A linesman on the ground must see at a glance which way a breaker's position pointer stands. Design the sign plate behind that pointer.

Take the pointer's pivot as datum. Its tip is 68 mm from the pivot and swings 35° to each side of vertical: left with the breaker open, right with it closed. The pointer's back face runs 19 mm in front of the box wall. A sheet-metal carrier, cut to your plate's outline, holds the plate with its back 9 mm in front of the wall. Round-head grooved pins of 2.5 mm, with heads 1.6 high, go into the carrier.

Free wall reaches 85 mm to the left, 90 to the right, and from 15 to 102 above the pivot. The plate carries no load, but sees sun and rain for decades. Yearly need: 1,500.

The tip sweeps 78 mm from side to side and reaches 68 mm above the pivot. A plate of 124 x 65 mm, with its middle 66 mm above the pivot and 2 to the right, keeps the tip in front of one green field at both ends of its swing, with 21 mm to spare on the left and 25 on the right.

It is 1 mm aluminium 5052-H32, which doesn't rust where the paint is scratched. Laser cutting suits the number and needs no die. Green paint sets the field off from bare steel.

On a plain plate the pointer would show a linesman which way it leans, but not whether the breaker is open or closed. So a black O is painted 42 mm to the left of the pivot and a black I 42 mm to the right, both 25 mm high and centred 84 mm above it. Black stands out on the light green, where white would be lost. The pointer is 2 mm thick, so its face is 11 mm in front of the plate: to a linesman who looks up at 45°, the tip at either end of its swing shows 11 mm higher on the field, 67 mm above the pivot and not 56. The marks begin at 71.5 mm, clear of it.

Four holes of 2.7 mm, 112 x 55 apart, take the 2.5 mm pins near the corners, so the wind can't lift an edge. With 1 mm of plate and 1.6 mm of pin head, the pointer still passes 7.4 mm clear. The corners are rounded by 1 mm.

The part in OpenSCAD (millimetres):

```openscad
// Position plate. The origin is the middle of its back, 66 mm above the pointer's pivot and 2 to the right; z points to the front.
// Its front is painted green, with a black O centred at [-44, 18] and a black I at [40, 18], both 25 high.

$fn = 96;

SIGN_T = 1;
STATE_SIGN_SIZE = [124, 65];
SIGN_EDGE = 6;
SIGN_PIN_D = 2.5;

size = STATE_SIGN_SIZE;
thickness = SIGN_T;
hole = SIGN_PIN_D + 0.2;
corner_r = 1;

module rounded_rectangle(size, r) {
    offset(r = r)
        square([size[0] - 2 * r, size[1] - 2 * r], center = true);
}

// A pin in each corner; a narrow sign has one at each end.
module sign_holes(size, d) {
    u = size[0] / 2 - SIGN_EDGE;
    v = size[1] / 2 - SIGN_EDGE + 1;
    for (s = [-1, 1], t = size[1] > 30 ? [-1, 1] : [0])
        translate([s * u, t * v])
            circle(d = d);
}

linear_extrude(height = thickness)
    difference() {
        rounded_rectangle(size, corner_r);
        sign_holes(size, hole);
    }
```
